- A finger grip on the outer edge of each leg of a drawing compass. It also hides a pin hole in that edge.
- Datum: the flat seat on the leg's edge, 39 mm long on a leg 6 mm thick; lengths run down from the seat's top end. A bevel on the leg's front cuts into the seat: its front edge lies 2.3 mm from the middle line at the top end, and 2.7 mm from it 15 mm down.
- Two windows in the seat, spread about a point 20.5 mm down. They narrow inward to 2.0 mm wide, where their outer ends lie 8.1 mm either side of that point. Catch faces lie about 5.45 mm below the seat at those ends.
- Between them is a keyway 8.1 × 1.6 mm, 1.6 mm deep.
- A 3 mm rod sticks out of the leg above the seat, on the middle line. As the leg swings open, the rod leans down from square to the seat, but also draws in. Within 1.4 mm of the seat it dips less than 1 mm below the top end, and past a lean of about 33° its end is inside the leg.
- Load: fingers pushing along it and inward.
- Pushed on by hand, no glue; one side action per mould.
- 400,000 a year.

The strip must stay put under fingers and go on by hand, so it snaps in and is keyed. ABS, moulded in one piece, with a slide for the barbs.

It is 38.9 mm long and 4.6 mm wide. A width of 5.4 mm would be inside the leg's 6 mm, but not inside the bevelled seat: at the top end the strip would overhang the front edge by 2.7 − 2.3 = 0.4 mm, a lip under the fingers that runs out about 15 mm down. At 4.6 mm it is flush with that edge at the top end and inside it below; both edges come in, as the same strip fits either leg. It is about 1.6 mm thick at most and thins to 1 mm at the lower end.

Two arms, 1.1 mm thick, reach down the windows. Their barbs stand 0.5 mm proud and bend the arms 0.4 mm on the way in, about 2 % strain; that is acceptable for a strip fitted once. The ledges slope 10° to draw it onto the seat.

Short arms like these shouldn't take a push along the leg. A rib 8 × 1.5 mm and 1.5 mm high sits in the keyway with 0.05 mm at each side and takes it.

Out to the strip's outer face the leaning rod dips less than 1 mm below the top end, so a notch 3.3 mm wide and 2 mm deep there clears it with over 1 mm to spare. Only 0.65 mm of the strip is left at each side of the notch, so it is cut no deeper.

CAD program (CadQuery, mm):

```python
"""Grip strip."""

from math import radians, tan
import cadquery as cq

SLIDE_DRAFT = 0.6
PLAY = 0.1
RUN = 0.2
HOOK_T, HOOK_W, BARB, BARB_L, LEDGE_SLOPE = 1.1, 1.8, 0.5, 1.3, 10
OUTER = 7.3
GRIP_TOP = (OUTER, -34)
GRIP_END = (5.5, -73)
GRIP_W, GRIP_T, GRIP_END_T = 4.6, 1.4, 1  # the width keeps within the seat's bevelled front edge
GRIP_HOOK_Z, GRIP_HOOK_AT, GRIP_HOOK_L, KEY_L, KEY_W, KEY_H = -20.5, 8, 5.5, 8, 1.5, 1.5
THREAD_D = 3
GRIP_HOOKS = cq.Plane(origin=(0, 0, GRIP_HOOK_Z), xDir=(0, 0, 1), normal=(1, 0, 0))


def rounded_rect(width, height, radius):
    return cq.Sketch().rect(width, height).vertices().fillet(radius)


def hooks(at, length, root):
    """Two snap arms that hang from z = 0, with their barbs outward from x = -at and at; the sloping ledges pull the piece home."""
    ledge = lambda x: (at + x, -length - (x - RUN) * tan(radians(LEDGE_SLOPE)))
    tip = -length - BARB_L
    arms = (
        cq.Workplane("XZ")
        .polyline([
            (at - root - 0.3, 0), (at - root, -0.4), (at - HOOK_T + 0.06, tip), (at, tip),
            (at + BARB, -length - 0.3), ledge(BARB), ledge(0), (at, -0.4), (at + 0.15, 0),
        ])
        .close()
        .extrude(HOOK_W, both=True)
        .mirror("YZ", union=True)
    )
    tip_w = HOOK_W + 2 * tip * tan(radians(SLIDE_DRAFT))
    draft = (
        cq.Workplane("YZ")
        .polyline([(-HOOK_W / 2, 0), (-tip_w / 2, tip), (tip_w / 2, tip), (HOOK_W / 2, 0)])
        .close()
        .extrude(2 * at, both=True)
    )
    return arms.intersect(draft)


def grip_key(play=0.0):
    """The rib that takes a finger's push along the grip strip off its snap arms."""
    return (
        cq.Workplane(GRIP_HOOKS)
        .workplane(offset=-KEY_H - play)
        .placeSketch(rounded_rect(KEY_L + play, KEY_W + play, 0.4))
        .extrude(KEY_H + play + 0.5, taper=-4)
    )


length = GRIP_TOP[1] - GRIP_END[1] - PLAY
grip = (
    cq.Workplane("XZ")
    .polyline([
        (GRIP_END_T, PLAY - length), (0, -length), (0, 0), (GRIP_END_T - 0.1, -0.3),
        (GRIP_T, -1.6), (GRIP_T, -6.2), (GRIP_T - 0.2, -6.8), (GRIP_T, -7.6),
    ])
    .threePointArc((GRIP_T + 0.15, -22), (GRIP_END_T, PLAY - length))
    .close()
    .extrude(GRIP_W / 2, both=True)
)
outline = (
    cq.Workplane("YZ", origin=(0, 0, -length / 2))
    .placeSketch(rounded_rect(GRIP_W, length, 0.6))
    .extrude(2 * GRIP_T, taper=4)
)
# notch for the spindle, 2 deep: half of its length lies above the strip
notch = cq.Workplane("YZ").placeSketch(rounded_rect(THREAD_D + 0.3, 4, 1)).extrude(2 * GRIP_T)
snap_arms = hooks(GRIP_HOOK_AT, GRIP_HOOK_L, HOOK_T).val().moved(GRIP_HOOKS.location)

result = grip.intersect(outline).cut(notch).union(cq.Workplane(obj=snap_arms)).union(grip_key())
```
